A robot vacuum blows its filtered air out low in its round rear wall. The grille closes that part of the wall and should show one pattern across it. Datum: the floor under the wall's centre; x to the right, z up.

- Stands on the chassis rim at z 23.5. Behind it a lip, outer radius 172.3, rises to z 25.3.
- Fills an opening in the shell: half-width 134.15 at z 23.5 and 125.15 at z 44.15, upper corners radius 3.
- The shell's outer radius is 175 at z 24 and leans in 1° going up; its wall is 2.5 mm thick, with 2 mm free behind it.
- The shell comes down from above after the grille is in place. A push from outside must not drive the grille in, nor may it fall out.
- The exhaust duct ends behind it from x -122 to -74, up to z 45.
- The infrared receiver for the dock stands behind it from x -7 to 7, up to z 37.5, and sees out only through the grille.
- No opening wider than 3 mm.
- 200,000 a year.

The grille continues the shell's wall, so it takes the same lean and 2.5 mm thickness. It is moulded in PC-ABS, which stands household knocks.

It needs no screws. Its foot stands in front of the chassis lip, and a 1.4 mm flange reaches 3 mm up behind the shell's edge. Near the top, only its own stiffness resists a push.

There are 315 holes in five rows, 3.6 mm apart in height and 4.4 mm along the wall. Each is an octagon 2.6 mm across flats, which leaves at least 1.2 mm of plastic between holes. The lowest row starts at z 25.5, just above the lip. Only about 60 holes lie over the duct, and about ten in front of the receiver, which must stay open too; the rest carry the pattern across. It is broken only by a shallow decorative groove, beside which two slanted columns are left out.

All holes are cored in one direction, straight to the rear, so the mould needs no slides. Toward the ends, where the wall turns away, they are drawn narrower so that they still look round.

The part in build123d (millimetres):

```python
"""Grille."""

from math import cos, radians, sin, tan
from build123d import *

WALL = 2.5
FAR = 200  # beyond the outline
R = 175
LEAN = 1
FLOOR_TOP = 23.5
SEAM = 0.3
BUMPER_Z = 24
GRILLE_TOP, GRILLE_X, GRILLE_TOP_X, GRILLE_FLANGE_X = 44, 134, 125, 122
VENT_D, VENT_PITCH, VENT_ROWS, VENT_ROW, VENT_Z, VENT_COLUMNS = 2.6, 1.45, 5, 3.6, 26.8, 67
DOOR_COLUMNS = (5, 18)  # each one less than a slanted column, counted from 0, that is left out for a side of the groove


def polar(r, angle, at=(0, 0)):
    return at[0] + r * cos(radians(angle)), at[1] + r * sin(radians(angle))


def wall_r(z):
    """The radius of the leaning side wall."""
    return R - (z - BUMPER_Z) * tan(radians(LEAN))


REAR = Plane.XZ


def figure(points, r=0):
    """A polygon with corners of radius r; a third number gives a corner its own."""
    turn = sum(a[0] * b[1] - a[1] * b[0] for a, b in zip(points, [*points[1:], points[0]]))
    points = list(points if turn > 0 else points[::-1])
    corners = [Vector(p[0], p[1]) for p in points]
    bends = [rounded(corners[k - 1], corners[k], corners[(k + 1) % len(points)], p[2] if len(p) > 2 else r) for k, p in enumerate(points)]
    edges = []
    for bend, following in zip(bends, [*bends[1:], bends[0]]):
        if len(bend) > 1:
            edges.append(Edge.make_three_point_arc(*bend))
        if (following[0] - bend[-1]).length > 1e-6:
            edges.append(Edge.make_line(bend[-1], following[0]))
    return Sketch([Face(Wire(edges))])


def rounded(before, corner, after, r):
    """The start, middle and end of the arc that rounds a corner."""
    if not r:
        return [corner]
    back, on = (before - corner).normalized(), (after - corner).normalized()
    half = radians(back.get_angle(on)) / 2
    return [corner + back * (r / tan(half)), corner + (back + on).normalized() * (r / sin(half) - r), corner + on * (r / tan(half))]


def slab(x0, x1, y0, y1, r=0):
    return figure([(x0, y0), (x1, y0), (x1, y1), (x0, y1)], r)


def prisms(sketch, start, end, draft=0, plane=Plane.XY, r=0):
    """The sketch drawn from start to end, narrowing toward end by its draft; r rounds the edges of that end."""
    root = Plane(plane.offset(start).origin, z_dir=plane.z_dir * (1 if end > start else -1))
    solids = [Solid.extrude(plane.offset(start) * face, plane.z_dir * (end - start)) for face in sketch.faces()]
    sides = lambda solid: [face for face in solid.faces() if abs(face.normal_at().dot(plane.z_dir)) < 0.5]
    solids = [solid.draft(sides(solid), root, draft) for solid in solids] if draft else solids
    return [solid.fillet(r, solid.faces().sort_by(Axis(root.origin, root.z_dir))[-1].edges()) for solid in solids] if r else solids


def trim(sketch, start, end, draft=0, plane=Plane.XY):
    add(prisms(sketch, start, end, draft, plane), mode=Mode.INTERSECT)


def lathe(profile, *spots, plane=Plane.XY, mode=Mode.ADD):
    """A profile of (radius, height) revolved at each spot."""
    solid = Solid.revolve(Plane.XZ * figure(profile).face(), 360, Axis.Z)
    add([plane.location * Pos(x, y) * solid for x, y in spots or [(0, 0)]], mode=mode)


def band(outside, inside, z0, z1, centre=0, mode=Mode.ADD):
    """A ring between two depths under the side wall's face."""
    lathe([(wall_r(z0) - inside, z0), (wall_r(z0) - outside, z0), (wall_r(z1) - outside, z1), (wall_r(z1) - inside, z1)], (0, centre), mode=mode)


def grille_outline(grow=0):
    return figure([(-GRILLE_X - grow, FLOOR_TOP), (GRILLE_X + grow, FLOOR_TOP), (GRILLE_TOP_X + grow, GRILLE_TOP + grow, 3), (-GRILLE_TOP_X - grow, GRILLE_TOP + grow, 3)])


def vents():
    """The grille's holes, all cored along y, each narrowed so that it shows round; eight-sided."""
    holes = []
    for row in range(VENT_ROWS):
        for column in range(VENT_COLUMNS - row):
            if column - 1 not in DOOR_COLUMNS:
                angle = radians((column + (row - VENT_COLUMNS + 1) / 2) * VENT_PITCH)
                corners = [polar(VENT_D / 2 + 0.1, 22.5 + 45 * k) for k in range(8)]
                hole = figure([(R * sin(angle) + x * cos(angle), VENT_Z + row * VENT_ROW + z) for x, z in corners])
                holes += prisms(hole, R * cos(angle) + 1.5, R * cos(angle) - 8, 1, REAR)
    return holes


def door_outline(grow=0):
    edge = lambda column, z: R * sin(radians((column + 1 + ((z - VENT_Z) / VENT_ROW - VENT_COLUMNS + 1) / 2) * VENT_PITCH))
    low, high, (left, right) = FLOOR_TOP + 1 - grow, GRILLE_TOP - 0.8 + grow, DOOR_COLUMNS
    return figure([(edge(left, low) - grow, low), (edge(right, low) + grow, low), (edge(right, high) + grow, high), (edge(left, high) - grow, high)], 2 + grow)


def door_seam():
    with BuildPart() as part:
        band(-1, 0.4, FLOOR_TOP, GRILLE_TOP)
        trim(door_outline(SEAM) - door_outline(-SEAM), 100, FAR, plane=REAR)
    return part.part


def grille_flange():
    with BuildPart() as part:
        band(WALL + 0.1, WALL + 1.5, GRILLE_TOP - 1.3, GRILLE_TOP + 3)
        r = wall_r(GRILLE_TOP) - WALL
        lathe([(r + 1.5, GRILLE_TOP - 1.3), (r + 1.5, GRILLE_TOP - 0.5), (r - 0.2, GRILLE_TOP + 0.05), (r - 1.47, GRILLE_TOP + 0.05), (r - 1.47, GRILLE_TOP - 1.3)])
        trim(slab(-GRILLE_FLANGE_X, GRILLE_FLANGE_X, 0, FAR), 100, FAR, plane=REAR)
    return part.part


def grille_blank():
    with BuildPart() as part:
        low, high = wall_r(FLOOR_TOP), wall_r(GRILLE_TOP)
        lathe([(low - WALL, FLOOR_TOP), (low, FLOOR_TOP + 0.1), (high, GRILLE_TOP - 0.1), (high - WALL, GRILLE_TOP)])
        trim(grille_outline(), 100, FAR, plane=REAR)
        add(grille_flange())
        add(door_seam(), mode=Mode.SUBTRACT)
    return part.part


with BuildPart() as part:
    add(grille_blank())
    add(vents(), mode=Mode.SUBTRACT)

result = part.part
```
